- Closes one flat cheek of a robot's shoulder. Left and right cheeks are mirror images; 1,200 covers a year.
- Datum: the cheek's face and the shoulder axis; x runs down the cheek.
- Cheek outline: a circle of radius 76 at the axis and one of radius 79 at x 142, joined by hollow arcs of radius 170.
- M4 threads, 8 mm deep or more: at (0, ±66) and (142, ±69).
- Under the left cover: a belt drive up to 27.5 mm high. Its pulleys reach 39 mm round the axis, and 34 mm round a point at x 149, 13 off the middle line.
- Under the right cover: cables up to 21 mm high.
- The cover may stand out 50 mm at most.
- It is taken off for service, gets knocked by cartons, is seen by everyone, and must not feed a fire. IP40.

The outline and the four threads are symmetrical about the cheek's middle line. A cover with the same symmetry fits both sides, so one mould makes all 1,200. That number pays for a simple two-plate mould, and flame-retardant ABS takes knocks and needs no paint.

The cover follows the cheek's outline and is 33 mm deep with a 2.5 mm wall. The inside is 30.5 mm high, 3 mm above the belt drive. The sides lean in by 6°, which frees the part from the mould. The top edge has a 22 mm radius; the pulleys stay well inside it.

Each screw sits in a notch open to the side, on a seat 13 mm above the cheek. An M4 x 20 then has 7 mm in the thread, and the notch is drawn in the same direction as the rest, without slides. Inside corners are rounded with half the wall, or a quarter where the post under each seat begins. The gate is at the lower end, where it shows least.

The model, in build123d:

```python
"""Arm 1 side cover."""

import math
from collections import namedtuple
from functools import cache
from build123d import *

CENTRE = (0, 0)
DRAFT = 1.0  # degrees, on the notches, the screw posts and the gate pad
CLEARANCE = {3: 3.4, 4: 4.5, 5: 5.5, 6: 6.6, 8: 9, 12: 13.5}
BUTTON = {3: (5.7, 1.65, 2), 4: (7.6, 2.2, 2.5), 5: (9.5, 2.75, 3), 8: (14, 4.4, 5)}  # ISO 7380: head, height and key
STANDING = (Align.CENTER, Align.CENTER, Align.MIN)


def polar(r, angle, centre=CENTRE):
    return centre[0] + r * math.cos(math.radians(angle)), centre[1] + r * math.sin(math.radians(angle))


def both(*points):
    """Each point and its mirror image across the first axis."""
    return [(u, s * v) for u, v in points for s in ((1, -1) if v else (1,))]


def turned(points, centre, turn):
    return [polar(v, turn + 90, polar(u, turn, centre)) for u, v in points]


def lean(half):
    return half * math.tan(math.radians(DRAFT))


Reducer = namedtuple("Reducer", "name ratio od flange pcd count screw body depth out_z bore shaft out_d out_pcd out_count out_screw in_d stub in_pcd in_screw grams sunk", defaults=(0,))
R2 = Reducer("rear-flange high-torque hollow unit 32, oil filled, 100 to 1, 178 N m, bore 36", 100, 142, 11, 132, 12, 5, 115, 3, 54.5, 36, 44, 97, 72, 12, 5, 54, 7, 45, 4, (1800, 2200, 285))
Cheek = namedtuple("Cheek", "r0 r1 length waist heading depth edge screws")


def waist_centre(cheek):
    a, b = cheek.r0 + cheek.waist, cheek.r1 + cheek.waist
    x = (a * a - b * b + cheek.length**2) / (2 * cheek.length)
    return x, math.sqrt(a * a - x * x)


CHEEK1 = Cheek(76, 79, 142, 170, 240, 33, 22, both((0, R2.pcd / 2), (142, 69)))
COVER_WALL = 2.5
COVER_TAPER = 6
COVER_BOSS = 13
COVER_POST = 8.2


def outline(*corners):
    """A polygon; a third number at a corner is its radius."""
    with BuildSketch() as sketch:
        points = [c[:2] for c in corners]
        clockwise = sum(a[0] * b[1] - b[0] * a[1] for a, b in zip(points, points[1:] + points[:1])) < 0
        Polygon(*(points[::-1] if clockwise else points), align=None)
        for corner in corners:
            if len(corner) > 2:
                fillet(sketch.vertices().sort_by_distance((*corner[:2], 0))[0], corner[2])
    return sketch.sketch


def oblong(width, height, radius, centre=CENTRE, turn=0):
    with BuildSketch() as sketch:
        with Locations(centre):
            RectangleRounded(width, height, radius, rotation=turn)
    return sketch.sketch


def lobes(cheek, grow=0, centre=CENTRE, turn=0):
    """Two circles joined by hollow arcs."""
    a, b = cheek.r0 + cheek.waist, cheek.r1 + cheek.waist
    x, y = waist_centre(cheek)
    r0, r1 = cheek.r0 + grow, cheek.r1 + grow
    half = [(x * r0 / a, y * r0 / a), (x, y - cheek.waist + grow), (cheek.length + (x - cheek.length) * r1 / b, y * r1 / b)]
    points = turned([*[(u, -v) for u, v in half], (cheek.length + r1, 0), *half[::-1], (-r0, 0)], centre, turn)
    with BuildSketch() as sketch:
        with BuildLine():
            for k in range(0, 8, 2):
                ThreePointArc(points[k], points[k + 1], points[(k + 2) % 8])
        make_face()
    return sketch.sketch


def prism(sketch, low, high, taper=0, edge=0):
    """A sketch drawn up along z, with draft and a rounded top edge."""
    with BuildPart() as part:
        extrude(Pos(0, 0, low) * sketch, high - low, taper=taper)
        if edge:
            fillet(part.faces().sort_by(Axis.Z)[-1].edges(), edge)
    return part.part


def spun(*corners):
    """A section (r, z) revolved about z."""
    with BuildPart() as part:
        revolve(Plane.XZ * outline(*corners), Axis.Z)
    return part.part


def screw_notch(r, floor, edge):
    """Open toward +x and upward, with draft; r is its half width at the floor."""
    deep = 40
    half = r + lean(deep)
    with BuildSketch() as slot:
        SlotCenterPoint((deep / 2, 0), CENTRE, 2 * half)
    return Pos(0, 0, floor + deep) * Rot(180, 0, 0) * prism(slot.sketch, 0, deep, DRAFT, edge)


def above_rim(edges):
    return [edge for edge in edges if edge.center().Z > 0.01]


def with_notches(outside, inside, screws, m, seat, wall):
    """Sinks each screw (x, y, outward angle) in a notch. Gives the cover's outside, and the hollow with its screw holes. Inside corners have half the wall as their radius, and a quarter at the root of a post."""
    r, floor = BUTTON[m][0] / 2 + wall / 2 + 0.1, seat - wall if seat > 2 * wall else 0
    places = [Pos(x, y) * Rot(0, 0, angle) for x, y, angle in screws]
    notch, lining = screw_notch(r, seat, wall / 2), screw_notch(r + wall, floor, 0.8 * wall if floor else 0)
    with BuildPart() as shell:
        add(outside)
        add([place * notch for place in places], mode=Mode.SUBTRACT)
    with BuildPart() as hollow:
        add(inside)
        for place in places:
            add(place * lining, mode=Mode.SUBTRACT)
            fillet(above_rim(hollow.edges(Select.NEW)), wall / 2)
        for place in places:
            if floor:
                add(place * spun((0, 0), (COVER_POST / 2, 0), (COVER_POST / 2 + lean(floor), floor, wall / 4), (r + 0.2, floor), (r + 0.2, seat), (0, seat)), mode=Mode.SUBTRACT)
            with Locations(place):
                Cone(CLEARANCE[m] / 2 + 0.35, CLEARANCE[m] / 2 + 0.2, seat, align=STANDING)
    return shell.part, hollow.part


def moulding(outside, hollow):
    with BuildPart() as part:
        add(outside)
        add(hollow, mode=Mode.SUBTRACT)
    return part.part


def side_cover_form(cheek):
    outside, inside = (prism(lobes(cheek, -w), 0, cheek.depth - w, COVER_TAPER, cheek.edge - w) for w in (0, COVER_WALL))
    gate_pad = prism(oblong(2, 12, 0.5, (cheek.length + cheek.r1 - 0.9, 0)), 0, 2, DRAFT)
    return with_notches(outside + gate_pad, inside, [(x, y, math.copysign(90, y)) for x, y in cheek.screws], 4, COVER_BOSS, COVER_WALL)


@cache
def make_arm_1_side_cover():
    return moulding(*side_cover_form(CHEEK1))


result = make_arm_1_side_cover()
```
